On a small snow plough the wheel hub slides onto a keyed axle, and one M10 bolt in the axle's end holds everything together. Design what goes under the bolt's head.

- The bolt's 25 kN must reach the hub, which presses a stack of sleeves, bearing and gear against the axle's collar.
- The hub has a recess 37 mm across and 7 mm deep. In its floor opens the 25 mm bore, with an 8 mm wide keyway that reaches 15.8 mm from the centre.
- The axle ends 2 mm below that floor and must stay untouched.
- The bolt's head is 16 mm across flats.
- Nothing should stand above the hub's nose except the head.
- Salted slush, frost, and removal by dealers now and then.
- Four to a machine; 800 a year.

A standard M10 washer is 20 mm across and would drop into the 25 mm bore. This one is 36 mm across, which leaves 0.5 mm all round in the recess and a land outside the bore to press on. Less the keyway, the land's area is about 445 mm², so the pressure is near 56 MPa.

Between the bolt's head and the edge of the bore the washer bends like a small bridge. With 25 kN and 7 mm of thickness the stress averages about 220 MPa over a cut across the middle, close to the yield of mild steel, so it is C45. At half the thickness it would be four times as much. At the hole's edge it comes to about twice the average, more than the 300 MPa or so at which normalised C45 yields. A little metal gives there at the first tightening, and the rest takes over: yielded right through, the cut would bear about 50 kN. The full 7 mm also fills the recess flush with the hub's nose.

The hole is 11 mm, the normal clearance for M10. Both outer edges have 0.5 mm chamfers, so either face can go in first. It is turned and drilled from bar, and zinc-plated.

The part in CadQuery (millimetres):

```python
"""Axle washer. Bridges the hub's bore, so that the axle's bolt clamps hub, sleeves, bearing and gear with its full 25 kN."""

import cadquery as cq

CLEAR = {3: 3.4, 4: 4.5, 5: 5.5, 6: 6.6, 8: 9, 10: 11, 12: 13.5, 16: 17.5}  # ISO 273
LEAD = 0.5  # lead-in chamfer
HUB_NOSE = 9
HUB_RECESS_D = 37
HUB_FLOOR = 2
AXLE_WASHER_D, AXLE_WASHER_T = HUB_RECESS_D - 1, HUB_NOSE - HUB_FLOOR

d, t = AXLE_WASHER_D, AXLE_WASHER_T
washer = (
    cq.Workplane("XY")
    .circle(d / 2)
    .extrude(t)
    .edges("%CIRCLE")
    .chamfer(LEAD)
    .cut(cq.Workplane("XY").circle(CLEAR[10] / 2).extrude(t))
)

result = washer
```
